Under a water valve's lower stem bearing, a cover must close the hub and carry the weight of stem and disc, about 350 N. The datum is the face it seats on, positive upward: this face lies in a recess 92 mm across and 14 deep in the valve's foot, below which nothing may project, and has four M8 threads on a 70 mm circle. Above it runs a 55 mm bore with a lead-in 2 mm high. The stem's 38 mm foot ends at 4 mm, and a bronze thrust washer, 41 x 54.5 x 2, must have its top at 11.8, where a 54 mm collar on the stem rests on it. If an upper seal fails, the cover sees 10 bar. It stands outdoors in the wet, and 600 are wanted each year.

Should the bore fill, the water pushes with 1.0 × π/4 × 55² = 2.4 kN. With the weight, that is 0.7 kN for each of four M8 screws, which is little. Ductile iron, sand-cast near to size and turned all over, suits the wet foot once its underside and rim are coated. Epoxy is about 0.25 mm thick and the spigot has only 0.05 mm a side in its bore, so spigot and seating face are masked, and packed with waterproof silicone grease at assembly.

The flange is 88 mm across and 13 thick, 1 mm less than its recess. Counterbores 8.5 deep sink the screw heads, so the foot still stands flat.

A 54.9 mm spigot rises 9.8 mm and sets the washer's top at 11.8. Its middle is hollowed to 41 mm across, down to 2 mm above the datum, which leaves 2 mm under the stem; weight therefore goes through the washer only. The O-ring groove, 4 mm wide, starts at 2.9, above the bore's lead-in. A 3 mm cord in 2.5 mm of room is squeezed 17%.

CAD program (CadQuery, mm):

```python
"""Bottom cover. z = 0 on the face that seats in the foot; the spigot carries the stem's thrust washer."""

import math
import cadquery as cq

BORE_HEIGHT = 275  # pipe axis above the floor
RECESS_DEPTH = 14
COLLAR_BORE, COLLAR_ROOF = 55, 35  # above the floor
SPIGOT_PLAY = 0.1
SLEEVE_FLANGE_T = 3
FOOT_WASHER = (41, 54.5, 2)  # bore, outside, thickness
COLLAR_T = 6
COLLAR_PLAY = 0.1
BOTTOM_D, BOTTOM_T, BOTTOM_CIRCLE, BOTTOM_GRIP = 88, 13, 70, 4.5
BOTTOM_RECESS_D, BOTTOM_RECESS_FLOOR = 41, 2
CORD_GROOVE_W = 4
CORD_GROOVE_DEPTH = 2.5
CLEARANCE = {3: 3.4, 5: 5.5, 6: 6.6, 8: 9, 10: 11, 12: 13.5}
COUNTERBORE = {6: 10.5, 8: 14}
COLLAR_Z = COLLAR_ROOF - BORE_HEIGHT - SLEEVE_FLANGE_T - COLLAR_T - 2 * COLLAR_PLAY
BOTTOM_SPIGOT_H = COLLAR_Z - FOOT_WASHER[2] + BORE_HEIGHT - RECESS_DEPTH


r, top = (COLLAR_BORE - SPIGOT_PLAY) / 2, BOTTOM_SPIGOT_H
root, groove = COLLAR_BORE / 2 - CORD_GROOVE_DEPTH, top / 2
# Four places on a bolt circle, at 45 degrees to the axes.
side = BOTTOM_CIRCLE * math.sqrt(0.5)

cover = (
    cq.Workplane("XZ")
    .polyline([
        (0, -BOTTOM_T),
        (BOTTOM_D / 2 - 1, -BOTTOM_T),
        (BOTTOM_D / 2, 1 - BOTTOM_T),
        (BOTTOM_D / 2, 0),
        (r, 0),
        (r, groove - CORD_GROOVE_W / 2),
        (root, groove - CORD_GROOVE_W / 2),
        (root, groove + CORD_GROOVE_W / 2),
        (r, groove + CORD_GROOVE_W / 2),
        (r, top - 0.5),
        (r - 0.5, top),
        (BOTTOM_RECESS_D / 2, top),
        (BOTTOM_RECESS_D / 2, BOTTOM_RECESS_FLOOR),
        (0, BOTTOM_RECESS_FLOOR),
    ])
    .close()
    .revolve(360, (0, 0, 0), (0, 1, 0))
    .faces("<Z")
    .workplane(origin=(0, 0, -BOTTOM_T))
    .rarray(side, side, 2, 2)
    .cboreHole(CLEARANCE[8], COUNTERBORE[8], BOTTOM_T - BOTTOM_GRIP)
)

result = cover
```
